A robot's ABS base cover must slide onto a fixed-height plate from front or back, without tools, and then push that plate when something bumps it. Design the grip that sits inside the cover, with nothing showing outside, and takes the plate's edge.

Measured from the robot's axis and the floor:
- The plate has a radius of 196 mm, is 3.04 thick, and its top lies at 40.
- At some places two ears on the plate, 24.4 apart, must stop the grip from moving sideways.
- The cover's inside is an arc of 35 radius about a point 200 out and 70 up. Its belly opening has a radius of 204 and its lowest face lies at 31; stay above that.

One grip may take the whole bump, 80 N inward. Each robot has six, so 1,200 a year. The front and rear halves of the cover carry three each: one in line with the slide, and one 54° round the axis to either side of it.

ABS bonds well to the ABS cover, and 1,200 small pieces a year can be printed without a tool. The fork is printed solid, lying on its side, so that the beads run round the jaws and a load that spreads them doesn't pull layers apart.

The jaws reach 14 mm over the plate with 0.2 mm of play above and below. Over the first 4 mm the mouth widens from 3.4 to 6.9 mm, which leads the plate in. The slot is open at both sides, so the fork can also slide on at an angle. Its root stands 0.2 mm off the plate's edge and takes the inward push.

It is 24 mm wide, to fit between the ears. The sole lies at 32, 1 mm above the cover's lowest face. The back follows the cover's arc with a 0.1 mm glue gap, which gives the bond a broad curved face.

The part in build123d (millimetres):

```python
"""Skirt fork."""

import functools
import math
from build123d import *

DECK = 3.04
WALL = 4  # formed ABS shells
BASE_R = 274
SKIRT_Z = 31
SLOT_Z = 231
SKIRT_LEANS, SKIRT_RADII = (2, 8, 32, 90), (880, 230)  # three arcs turn the wall from upright into the belly
BELLY_R, BELLY_Z, BELLY_HOLE_R = 196, 40, 204  # the belly plate and its top, and the opening for it in the skirt
SKIRT_FORK = (44, 24, 20)
SKIRT_JAW = 14  # how far the fork's jaws reach over the belly plate
GLUE_GAP = 0.2
FORK_PLAY = 0.2


@functools.cache
def bowl(under, top=SLOT_Z):
    """The skirt as a solid, so far under its outer face, up to that height."""
    outs = [Vector(math.cos(a), -math.sin(a)) for a in map(math.radians, SKIRT_LEANS)]
    knots = [Vector(BASE_R, SLOT_Z)]
    for radius, a, b in zip((*SKIRT_RADII, None), outs, outs[1:]):
        knots.append(knots[-1] + (b - a) * (radius or (SKIRT_Z - knots[-1].Y) / (b - a).Y))
    knots = [p - n * under for p, n in zip(knots, outs)]
    ways = [Vector(n.Y, -n.X) for n in outs]
    rim = knots[0] + ways[0] * ((top - knots[0].Y) / ways[0].Y)
    with BuildPart(mode=Mode.PRIVATE) as solid:
        with BuildSketch(Plane.XZ):
            with BuildLine():
                for a, b, way in zip(knots, knots[1:], ways):
                    TangentArc(a, b, tangent=way)
                Polyline(knots[-1], (0, knots[-1].Y), (0, rim.Y if top > SLOT_Z else knots[0].Y), *([rim] if top > SLOT_Z else []), knots[0])
            make_face()
        revolve()
    return solid.part


(depth, width, height), low, high = SKIRT_FORK, BELLY_Z - DECK - FORK_PLAY, BELLY_Z + FORK_PLAY
tip, root, heel, sole = BELLY_R - SKIRT_JAW, BELLY_R + FORK_PLAY, BELLY_HOLE_R - 0.5, SKIRT_Z + 1
with BuildPart() as fork:
    with BuildSketch(Plane.XZ):
        Polygon((root, sole), (tip + depth, sole), (tip + depth, sole + height), (root, sole + height), align=None)
    extrude(amount=width / 2, both=True)
    add(bowl(WALL + GLUE_GAP / 2), mode=Mode.INTERSECT)
    with BuildSketch(Plane.XZ):
        Polygon((tip, sole), (heel, sole), (heel, sole + height), (root, sole + height), (tip, high + 6), (tip, high + 2), (tip + 4, high),
                (root, high), (root, low), (tip + 4, low), (tip, low - 1.5), align=None)
    extrude(amount=width / 2, both=True)

result = fork.part
```
